- Joins a robot's waist drive to the hollow post that carries its upper body; it turns with both.
- Datum: the drive's output face, z = 0, on the waist axis.
- Below: output 76 mm across, six M6 threads on a 58 circle (first at 30°), 4 mm dowel at x −29. The drive's fixed nose, 97 across, lies at z −3 and mustn't be touched.
- Above: post 100 across, bore 76, six M5 threads on an 88 circle (first at 0°), 4 mm dowel at y 44.
- Cables need a 20 mm way on the axis.
- Covers screw down with M4 at (±80, ±66) and (±48, ±48).
- Room inside the covers: 220 x 160.
- Load: 150 N m of tilt, 110 N m of twist, about 50 kg on top.
- Ten a year.

This is a flat joint between two round ones, so plate does it: 6061-T6, 12 mm thick, laser-cut to 200 x 146. Pilots and holes are then milled.

A recess 2 mm deep on each side centres the drive's output and the post, and leaves 8 mm between them. The underside then runs 1 mm above the fixed nose. That is why the post's M5 screws are countersunk from below: any head standing out would rub. The M6 screws go in from above, inside the post's bore.

Tilt loads the worst M6 screw with 4 × 150 / (6 × 0.058) = 1.7 kN, which is light for it. Two reamed holes take the dowels that fix the angles. The M4 threads for the covers sit in the corners and beside the post. Two slots of 30 x 96 between them save 0.18 kg.

The model, in CadQuery:

```python
"""Pelvis plate."""

import cadquery as cq

WAIST_Z = 430  # output face of the waist module
CLEAR = {5: 5.5, 6: 6.6}
SLIP = 0.04
RUN, BORE_LEAD = 0.03, 0.6  # play of a pin in its reamed hole; lead-in of a milled bore
DOWEL_D = 4

# waist module output: pilot, bolt circle, thread, holes, cable way
OUT_D = 76
OUT_PCD = 58
OUT_M = 6
OUT_HOLES = 6
WAY_D = 20

PILOT_DEPTH = 2
PELVIS_PLATE = (200, 146, 12)
POST_D = 100
POST_PCD = 88
POST_M = 5
POST_PILOT = 2
PELVIS_TOP = WAIST_Z - PILOT_DEPTH + PELVIS_PLATE[2]
COVER_M = 4
PELVIS_SCREW = (80, 66)
HIP_SCREW = (48, 48)


def led_in(d, z0, z1):
    """A bore with a lead-in at z1."""
    return (
        cq.Workplane("XZ")
        .polyline([(0, z0), (d / 2, z0), (d / 2, z1 - BORE_LEAD), (d / 2 + BORE_LEAD, z1), (0, z1)])
        .close()
        .revolve(360, (0, 0), (0, 1))
    )


def four(x, y):
    return [(a * x, b * y) for a, b in ((1, 1), (-1, 1), (-1, -1), (1, -1))]


low, floor = WAIST_Z - PILOT_DEPTH, PELVIS_TOP - POST_PILOT

windows = (
    cq.Workplane("XY", origin=(0, 0, low))
    .rarray(150, 1, 2, 1)
    .rect(30, 96)
    .extrude(PELVIS_PLATE[2])
    .edges("|Z")
    .fillet(10)
)
plate = (
    cq.Workplane("XY", origin=(0, 0, low))
    .rect(*PELVIS_PLATE[:2])
    .extrude(PELVIS_PLATE[2])
    .edges("|Z")
    .fillet(12)
    .cut(windows)
    .cut(led_in(OUT_D + SLIP, -WAIST_Z, -low).rotate((0, 0, 0), (1, 0, 0), 180))
    .cut(led_in(POST_D, floor, PELVIS_TOP))
)

# cable way, output screws, dowels and cover screws
plate = (
    plate.faces(">Z").workplane(origin=(0, 0, PELVIS_TOP))
    .hole(WAY_D)
    .faces(">Z").workplane(origin=(0, 0, PELVIS_TOP))
    .polarArray(OUT_PCD / 2, 180 / OUT_HOLES, 360, OUT_HOLES)
    .hole(CLEAR[OUT_M])
    .faces(">Z").workplane(origin=(0, 0, PELVIS_TOP))
    .pushPoints([(-OUT_PCD / 2, 0), (0, POST_PCD / 2)])
    .hole(DOWEL_D + RUN)
    .faces(">Z").workplane(origin=(0, 0, PELVIS_TOP))
    .pushPoints(four(*PELVIS_SCREW) + four(*HIP_SCREW))
    .hole(COVER_M)
)

# post screws, countersunk from below
plate = (
    plate.faces("<Z").workplane(origin=(0, 0, low))
    .polarArray(POST_PCD / 2, 0, 360, 6)
    .cskHole(CLEAR[POST_M], 2.24 * POST_M, 90)
)

result = plate
```
